Please design the floor of the middle bay in a welded robot chassis. We need 10 a year.

Datum: centre of the floor's underside, x along the machine, z up.
- Side panels stand at y = ±508 and are welded to it.
- Four 40 mm square posts stand at x = ±305, y = ±488. Their feet are cut at 45°, rising outward, and meet the post's axis at z = 27.2.
- Wheel-well walls begin at x = ±325, z = 43.
- A 45 kg battery rests on two runners at x = ±180, from y = −90 to 385, welded to the floor.
- A 7.5 kg inverter is screwed down from above with M6 at x = ±190, y = −380 and −220.
- A 4 mm sensor lead passes down at (42, 457.5) and another at (−42, −457.5), each in a grommet for a 12 mm hole.

The bay is dusty, and the underside faces bare concrete.

The floor carries 52.5 kg, or 515 N, and ties posts and side panels together. One sheet of 3 mm S235 does both and welds readily to its neighbours. It is cut by laser and bent twice, so ten a year need no tool.

The flat middle is about 560 mm wide. Beyond it, both ends rise at 45° to x = ±325 and z = 43. The posts' cut feet stand flat on these slopes, and the well walls start at their upper edges. The bends also stiffen the sheet across the machine. Its length of 1,016 mm fills the space between the side panels.

Three millimetres would hold only three turns of an M6 thread, so the inverter's four holes are 9 mm wide, for rivet nuts. A small countersink lets the nuts' heads lie flush under the inverter's feet. Two 12 mm holes take the grommets.

CAD program (build123d, mm):

```python
"""Floor."""

import math
from build123d import *

HALF_WIDTH = 510
BELLY = 156
SKIN, PLATE, BEND = 2, 3, 3  # covers, load-bearing sheet, inside radius of their bends
INSIDE = HALF_WIDTH - SKIN
BELLY_X = 282
POCKET_X = 425
POCKET_W = 200
WHEEL_DECK = 514
WHEEL_DECK_T = 8
BAY = WHEEL_DECK + WHEEL_DECK_T  # floor of the end bays
SHELF = 400
FOOT_LONG = 85
SIDE_FOOT_W = 120
FLOOR_CABLE_HOLE = 12
RACK = 204
UNITS = {"Battery": (0, 150, RACK, 442, 480, 177, 6),
         "Inverter": (0, -300, BELLY + PLATE, 360, 200, 110, 6),
         "Computer": (-120, 20, SHELF, 220, 160, 70, 5),
         "Lift driver": (140, 20, SHELF, 150, 100, 45, 5),
         "Arm controller": (-20, -300, SHELF, 400, 260, 180, 5),
         "Power box": (-90, 298, SHELF, 300, 200, 130, 5),
         "Safety controller": (170, 310, SHELF, 110, 100, 90, 5),
         "Tilt sensor": (150, -105, SHELF, 70, 60, 30, 5),
         "Hood box": (-110, 55, 0, 130, 70, 30, 4),  # from the middle of the console
         "Bay module": (620, 0, BAY, 110, 140, 45, 5),
         "Wheel driver": (650, 190, BAY, 150, 100, 45, 5)}
UNIT_EAR = 20
X, Y, Z = Vector(1, 0, 0), Vector(0, 1, 0), Vector(0, 0, 1)
BOTH = (-1, 1)
RIVET_NUTS = {4: (6, 8.7, 2), 5: (7, 9.8, 3), 6: (9, 11.2, 3)}  # hole, length as set, sheet
UP = (Align.CENTER, Align.CENTER, Align.MIN)
CUT = Mode.SUBTRACT


def facing(point, way, across=None):
    return Location(Plane(origin=Vector(point), z_dir=way, x_dir=across))


def outline(points):
    """A face through corners (x, y) or (x, y, radius)."""
    corners = [Vector(p[0], p[1]) for p in points]
    stops = []
    for k, (c, p) in enumerate(zip(corners, points)):
        if len(p) < 3 or not p[2]:
            stops.append([c])
            continue
        a, b = (corners[k - 1] - c).normalized(), (corners[(k + 1) % len(corners)] - c).normalized()
        half = math.radians(a.get_angle(b)) / 2
        stops.append([c + a * (p[2] / math.tan(half)), c + (a + b).normalized() * (p[2] / math.sin(half) - p[2]), c + b * (p[2] / math.tan(half))])
    edges = []
    for here, there in zip(stops, stops[1:] + stops[:1]):
        if len(here) == 3:
            edges.append(Edge.make_three_point_arc(*here))
        if (there[0] - here[-1]).length > 1e-6:
            edges.append(Edge.make_line(here[-1], there[0]))
    return Face(Wire(edges))


def beside(points, by):
    """The same open line, moved to its left."""
    corners = [Vector(p[0], p[1]) for p in points]
    lefts = [Z.cross((b - a).normalized()) for a, b in zip(corners, corners[1:])]
    moved = [c + (a + b) * (by / (1 + a.dot(b))) for c, a, b in zip(corners, lefts[:1] + lefts, lefts + lefts[-1:])]
    return [(p.X, p.Y) for p in moved]


def bent(points, t, r=BEND):
    """The section of a bent sheet that lies to the left of a line; a third number is that bend's own inside radius."""
    right, left = [p[:2] for p in points], beside(points, t)
    for k in range(1, len(points) - 1):
        a, b, c = (Vector(*p[:2]) for p in points[k - 1:k + 2])
        inner, turns_left = points[k][2] if len(points[k]) > 2 else r, (b - a).cross(c - b).Z > 0
        right[k], left[k] = (*right[k], inner + t * turns_left), (*left[k], inner + t * (not turns_left))
    return outline(right + left[::-1])


def grid(xs, ys, zs):
    return [(x, y, z) for x in xs for y in ys for z in zs]


def pair(pitch, middle=0):
    return middle - pitch / 2, middle + pitch / 2


def push(sketch, axis, start, end, mode=Mode.ADD):
    """Extrudes a sketch along X (drawn in y, z), Y (drawn in x, z) or Z (drawn in x, y)."""
    plane = Plane.YZ if axis == X else Plane.XZ if axis == Y else Plane.XY
    extrude(Pos(axis * start) * (plane * sketch), amount=end - start, dir=axis, mode=mode)


def rods(points, way, d, length, mode=Mode.ADD):
    with Locations(*[facing(p, way) for p in points]):
        Cylinder(d / 2, length, align=UP, mode=mode)


def drill(points, way, d, depth):
    rods(points, way, d, depth, CUT)


def nut_holes(points, way, m):
    """For rivet nuts whose small heads lie flush."""
    hole, _, sheet = RIVET_NUTS[m]
    drill(points, way, hole, sheet)
    with Locations(*[facing(p, way) for p in points]):
        Cone(hole / 2 + 0.5, hole / 2, 0.5, align=UP, mode=CUT)


def unit_holes(unit, z=0):
    return grid(pair(unit[3] + UNIT_EAR), pair(unit[4] - 2 * UNIT_EAR), [z])


WELL_X = POCKET_X - POCKET_W / 2
SIDE_FOOT_Y, SIDE_LEAD_X = HALF_WIDTH - 10 - FOOT_LONG / 2, SIDE_FOOT_W / 2 - 18


def unit_feet(*names):
    return [(UNITS[name][0] + x, UNITS[name][1] + y, 0) for name in names for x, y, _ in unit_holes(UNITS[name])]


def shifted(points, at, z=0):
    return [(at[0] + p[0], at[1] + p[1], z) for p in points]


rise = WELL_X - BELLY_X
with BuildPart() as floor:
    push(bent([(-WELL_X, rise), (-BELLY_X, 0), (BELLY_X, 0), (WELL_X, rise)], PLATE), Y, -INSIDE, INSIDE)
    nut_holes(shifted(unit_feet("Inverter"), (0, 0), PLATE), -Z, 6)
    drill([(side * SIDE_LEAD_X, side * SIDE_FOOT_Y, 0) for side in BOTH], Z, FLOOR_CABLE_HOLE, PLATE)

result = floor.part
```
